We need the larger gear of a change pair for a hobbing machine. Its mate has 46 teeth, module 4, 20° pressure angle, 28 mm face, on a parallel shaft 200 mm away. The same gear serves in two places: as driver in the hob's speed train, and as driven gear in the feed train.

Either shaft offers a splined seat, ISO 14 6 × 26 × 30. Its ribs are 6 mm wide and 24 mm long, from 3 to 27 mm off the shoulder, and its root is cut below 26 mm so that only the flanks centre the gear. A washer 44 mm across clamps it against a shoulder of 35 to 40 mm.

The speed train is the worse case: 132 N m at 543 rpm on the driving shaft, with dripping oil. The operator lifts gears on and off by hand and swaps the pair over. Two per machine makes 60 a year.

Centre distance fixes the count: 2 × 200 / 4 − 46 = 54 teeth, on a 216 mm pitch circle. With the 46 driving, tooth force is 132 / 0.092 = 1.43 kN. Over a 28 mm face that bends the teeth with about 32 MPa, so C45 serves, hardened on the teeth because the pair is handled and swapped.

The blank is turned, the bore broached and the teeth hobbed. Both tools need a clear way through, so the gear is a flat disc, the same on both faces, and goes on either way round. Teeth are thinned by 0.1 mm for backlash.

The bore's slots are 6.06 mm wide, so the gear slides over the 6 mm ribs by hand yet stays centred on their flanks.

Four 44 mm holes take out 1.3 kg and give fingers a grip. They leave about 23 mm of rim under the teeth and 21 mm around the bore.

CAD program (CadQuery, mm):

```python
"""Change gear 54."""

import math
import cadquery as cq

FLANK = math.tan(math.radians(20))
SPEED_MODULE, SPEED_GEARS = 4, (54, 46)  # 64 rpm at the hob; the same pair, swapped, feeds 1.2 mm a turn
GEAR_W = 28
SPUR_BACKLASH = 0.1
STUB_SPLINE = (6, 26, 30, 6)
RUN = 0.06


def polar(r, degrees):
    return r * math.cos(math.radians(degrees)), r * math.sin(math.radians(degrees))


def splines(size, length, play=0):
    ribs, root, outside, wide = size
    return (
        cq.Workplane("XY")
        .polarArray(outside / 2, 0, 360, ribs)
        .rect(outside / 2, wide + play)
        .extrude(length)
        .intersect(cq.Workplane("XY").circle(outside / 2 + 4 * play).extrude(length))
        .union(cq.Workplane("XY").circle((root + play) / 2).extrude(length))
    )


def flank(module, teeth, backlash):
    """An involute of 20 degrees from root to tip, as (radius, half the tooth's angle)."""
    pitch_r = module * teeth / 2
    base, root, tip = pitch_r / math.hypot(1, FLANK), pitch_r - 1.25 * module, pitch_r + module
    involute = lambda r: math.tan(math.acos(base / r)) - math.acos(base / r)
    thick = module * math.pi / 2 - backlash
    half = lambda r: math.degrees(thick / 2 / pitch_r + involute(pitch_r) - involute(r))
    return root, [(r, half(r)) for r in (root + (tip - root) * f for f in (0, 0.1, 0.3, 0.6, 1))]


def toothed(module, teeth, backlash):
    """The section of a gear."""
    root, side = flank(module, teeth, backlash)
    foot = side[0][1]
    section = cq.Workplane("XY").moveTo(*polar(root, -foot))
    for a in (360 * k / teeth for k in range(teeth)):
        up, down = [polar(r, a - h) for r, h in side], [polar(r, a + h) for r, h in side[::-1]]
        section = (
            section.spline(up[1:], includeCurrent=True)
            .threePointArc(polar(side[-1][0], a), down[0])
            .spline(down[1:], includeCurrent=True)
            .threePointArc(polar(root, a + 180 / teeth), polar(root, a + 360 / teeth - foot))
        )
    return section.close()


module = SPEED_MODULE
teeth = SPEED_GEARS[0]

holes = (
    cq.Workplane("XY")
    .polarArray(0.27 * module * teeth, 45, 360, 4)
    .circle(round(0.1 * module * teeth))
    .extrude(GEAR_W)
)

result = (
    toothed(module, teeth, SPUR_BACKLASH)
    .extrude(GEAR_W)
    .cut(splines(STUB_SPLINE, GEAR_W, RUN))
    .cut(holes)
)
```
